We need the piece that carries a 20 kg motor on the front of a gear case and closes the case round the input shaft. Measure from the case's front face, outward positive.

The case has a 62.01 bore. A bearing cup in it, with a smallest bore of 53.4, has its back at -9 and must be held there against 1.6 kN; the cone and cage inside it must stay free. Four M8 threads, 14 deep, lie 33.8 to each side of the axis and 19.5 above and below.

The input shaft is 38 across and ends at +44. Its socket for the motor shaft has its floor at -9. A 38 x 52 x 7 lip seal runs on it, with hot oil behind.

The motor has a 114.3 register needing 4.8 of depth, four 3/8 in bolts on a 149.2 circle at 45 degrees, and a shaft standing out 54, of which at least 45 must engage. Quantity: 2,000 a year.

The motor and bearing must share one axis, so register, spigot and seal bore are turned on one sand casting of grey iron. The motor face stays unpainted.

I put that face at 50. The motor shaft then enters the socket by 48 and stops 5 short of its floor. A bell with a wall of about 7 joins the 128 mm square plate to a 93 mm neck; its inside has 2 degrees of draft for a plain core. The register is 114.35 across and 10 deep.

The spigot, 61.96 across and 9 long, reaches the cup. A recess of 55 x 3 in its end leaves a ring that presses on the cup's back and clears the cone and cage. An O-ring groove seals it.

Four counterbored holes inside the bell leave 10 mm under the screw heads, so M8 x 20 screws engage 10 mm. The seal sits in the bell's floor, behind a lead-in.

The part in FreeCAD (millimetres):

```python
"""Motor flange."""

import FreeCAD as App
import Part
from FreeCAD import Vector
from math import cos, radians, sin, tan

DRAFT = 2
COVER_BORE, FRONT_BORE, REAR_BORE, LEAD_IN = 108, 62, 52, 1.5
SPIGOT_LENGTH = 9
GLAND_DEPTH = 1.6
GLAND_WIDTH = 2.8
GLAND_Z = -4
SPIGOT_PLAY = {COVER_BORE: 0.1, FRONT_BORE: 0.04, REAR_BORE: 0.04}
REGISTER_D, REGISTER_DEPTH = 114.35, 10  # NEMA 140TC register
MOTOR_PCD, MOTOR_HOLE = 149.2, 10.3
PLATE, PLATE_T, PLATE_CORNER, FLANGE_H = 128, 11, 4, 50
BELL_D, BELL_BACK, BELL_BORE, BELL_FLOOR = 123, 10, 109, 24
FLANGE_PCD, FLANGE_SCREW_ANGLE, COUNTERBORE_D, BOLT_HOLE = 78, 30, 14, 9  # the screws stand off the diagonals, to clear tapped holes in the top of the gear case
NECK_D, FLANGE_BORE, SCREW_SEAT_Z = 93, 46, 10
CAGE_ROOM_D, CAGE_ROOM_Z = 55, -6  # the spigot bears on the cup and clears the cone and its cage
INPUT_SEAL = (38, 52, 7)


def polar(r, angle):
    return r * cos(radians(angle)), r * sin(radians(angle))


def corners(x, y):
    return [(x, y), (-x, y), (-x, -y), (x, -y)]


FLANGE_HOLES = corners(*polar(FLANGE_PCD / 2, FLANGE_SCREW_ANGLE))
MOTOR_HOLES = corners(*polar(MOTOR_PCD / 2, 45))


def turned(*points):
    """A solid turned about the z axis, from the corners of its half section as (diameter, z)."""
    section = [Vector(d / 2, 0, z) for d, z in points]
    face = Part.Face(Part.makePolygon(section + section[:1]))
    return face.revolve(Vector(0, 0, 0), Vector(0, 0, 1), 360)


def ring(shape, diameter):
    """The circular edges of a diameter."""
    return [e for e in shape.Edges
            if isinstance(e.Curve, Part.Circle) and abs(2 * e.Curve.Radius - diameter) < 0.01]


def drills(diameter, top, depth, points=((0, 0),)):
    """Cylinders that go down from a height."""
    return [Part.makeCylinder(diameter / 2, depth, Vector(x, y, top), Vector(0, 0, -1)) for x, y in points]


def seat_mouth(bore):
    """The radius at which a bore's 30 degree lead-in opens."""
    return bore / 2 + LEAD_IN * tan(radians(30))


def spigot(bore):
    """The corners of a spigot with its O-ring groove, from the joint face to its end."""
    d, root = bore - SPIGOT_PLAY[bore], bore - 2 * GLAND_DEPTH
    top, low = GLAND_Z + GLAND_WIDTH / 2, GLAND_Z - GLAND_WIDTH / 2
    return [(d, 0), (d, top), (root, top), (root, low), (d, low), (d, 0.5 - SPIGOT_LENGTH), (d - 1, -SPIGOT_LENGTH)]


def plate_outline(z, grow):
    """The square with chamfered and rounded corners, grown outwards, at a height."""
    radius = 4
    far = PLATE / 2 - radius
    near = PLATE / 2 - PLATE_CORNER - radius * tan(radians(22.5))
    centres = [(far, near), (near, far), (-near, far), (-far, near),
               (-far, -near), (-near, -far), (near, -far), (far, -near)]
    arcs = [Part.makeCircle(radius + grow, Vector(x, y, z), Vector(0, 0, 1), 45 * i, 45 * (i + 1))
            for i, (x, y) in enumerate(centres)]
    edges = []
    for i, arc in enumerate(arcs):
        start, end = arcs[i - 1].Vertexes[-1].Point, arc.Vertexes[0].Point
        edges += [Part.LineSegment(start, end).toShape(), arc]
    return Part.Wire(edges)


def flange_body():
    """Plate, bell and neck."""
    back, slope = FLANGE_H - PLATE_T, 2 * tan(radians(DRAFT))
    bell_back_d = BELL_D - (back - BELL_BACK) * slope
    outlines = [plate_outline(back, 0), plate_outline(FLANGE_H, PLATE_T * tan(radians(1)))]
    plate = Part.makeLoft(outlines, True, True)
    body = turned((0, 0), (NECK_D - BELL_BACK * slope, 0), (NECK_D, BELL_BACK),
                  (bell_back_d, BELL_BACK), (BELL_D, back), (0, back))
    body = body.makeFillet(6, ring(body, NECK_D))
    body = body.makeFillet(3, ring(body, bell_back_d))
    body = body.fuse(plate)
    return body.makeFillet(2, ring(body, BELL_D))


def bell_room():
    """The cored inside of the bell, which runs out past the motor face."""
    deep, slope = FLANGE_H - BELL_FLOOR, 2 * tan(radians(DRAFT))
    floor_d = BELL_BORE - deep * slope
    room = turned((0, BELL_FLOOR), (floor_d, BELL_FLOOR), (BELL_BORE + deep * slope, FLANGE_H + deep), (0, FLANGE_H + deep))
    return room.makeFillet(6, ring(room, floor_d))


floor = FLANGE_H - REGISTER_DEPTH
cage_room = Part.makeCylinder(CAGE_ROOM_D / 2, SPIGOT_LENGTH, Vector(0, 0, CAGE_ROOM_Z - SPIGOT_LENGTH))
register = turned((0, floor), (REGISTER_D, floor), (REGISTER_D, FLANGE_H - 1), (REGISTER_D + 2, FLANGE_H), (0, FLANGE_H))

flange = (
    flange_body()
    .cut(bell_room())
    .fuse(turned((0, 0), *spigot(FRONT_BORE), (0, -SPIGOT_LENGTH)))
    .cut(cage_room)
    .cut(register)
)
flange = flange.cut(drills(MOTOR_HOLE, FLANGE_H, PLATE_T + 1, MOTOR_HOLES))

through = BELL_FLOOR + SPIGOT_LENGTH + 1
lead_in = Part.makeCone(seat_mouth(INPUT_SEAL[1]), INPUT_SEAL[1] / 2, LEAD_IN, Vector(0, 0, BELL_FLOOR), Vector(0, 0, -1))
flange = (
    flange
    .cut(drills(FLANGE_BORE, BELL_FLOOR, through))
    .cut(drills(INPUT_SEAL[1], BELL_FLOOR, INPUT_SEAL[2]))
    .cut(lead_in)
    .cut(drills(BOLT_HOLE, BELL_FLOOR, through, FLANGE_HOLES))
    .cut(drills(COUNTERBORE_D, BELL_FLOOR, BELL_FLOOR - SCREW_SEAT_Z, FLANGE_HOLES))
)

result = flange.removeSplitter()
Part.show(result)
```
